A robot's welding torch is clamped in the hollow stem of a crash sensor. The torch body is live at up to 36 V; the stem and its nut must not be. This part goes between them.

- Datum: the stem's front end face.
- Stem: bore 22 mm, 45 mm long behind the datum.
- Torch shank: 17.94 mm in diameter. Its shoulder stands 12 mm ahead of the datum. Adhesive may be used on it.
- Nut: its inner shoulder lies 4 mm ahead of the datum, in a space 30 mm across. Beyond that its bore is 24.5 mm, ending 8 mm ahead.
- A 3 mm ceramic pin, 20 mm behind the datum, sets the torch's angle through a slot in the stem.
- The nut must hold the torch firmly endways.
- 400 a year.

The gap between shank and stem is only 2 mm, and the part is clamped as well as insulating. Phenolic laminate stands both. It is turned and bored from rod, with the pin hole reamed in a jig.

The long portion is 21.96 mm outside and 18 mm inside. It runs 52 mm back from the datum, 7 mm past the stem's rear end, so no bare edge of the stem faces the shank closely.

At the datum a collar 28 mm across and 4 mm long fills the space under the nut. The nut presses it against the stem's end, and with the adhesive on the shank this holds the torch endways. In front the sleeve continues at 24 mm through the nut to the torch's shoulder. It stands 4 mm out of the nut, which keeps nut and torch body apart.

CAD program (CadQuery, mm):

```python
"""Torch sleeve. Its axis is z, which runs forward; the datum, the stem's front end face, lies at z = 228."""

import cadquery as cq

PLAY = 0.04
STEM_END = 228
STEM_BORE = 22
NUT_RELIEF_END = 232
SHANK_D = 18
NECK_CLAMP = (240, 266)
TORCH_SLEEVE = [  # the half section (diameter, z)
    (SHANK_D, 176),
    (STEM_BORE - PLAY, 176),
    (STEM_BORE - PLAY, STEM_END),
    (28, STEM_END),
    (28, NUT_RELIEF_END),
    (24, NUT_RELIEF_END),
    (24, NECK_CLAMP[0]),
    (SHANK_D, NECK_CLAMP[0]),
]
SLEEVE_KEY_D, SLEEVE_KEY_DEPTH, SLEEVE_KEY_Z = 3, 3, 208  # clocks the torch in the sensor's stem

sleeve = (
    cq.Workplane("XZ")
    .polyline([(d / 2, z) for d, z in TORCH_SLEEVE])
    .close()
    .revolve(360, (0, 0, 0), (0, 1, 0))
)

# Both ends, then the rim of the flange
sleeve = sleeve.faces("<Z or >Z").edges().chamfer(0.5)
sleeve = sleeve.edges(cq.selectors.RadiusNthSelector(-1)).chamfer(0.5)

key_hole = (
    cq.Workplane("YZ", origin=(STEM_BORE / 2, 0, SLEEVE_KEY_Z))
    .circle(SLEEVE_KEY_D / 2)
    .extrude(-SLEEVE_KEY_DEPTH)
)

result = sleeve.cut(key_hole)
```
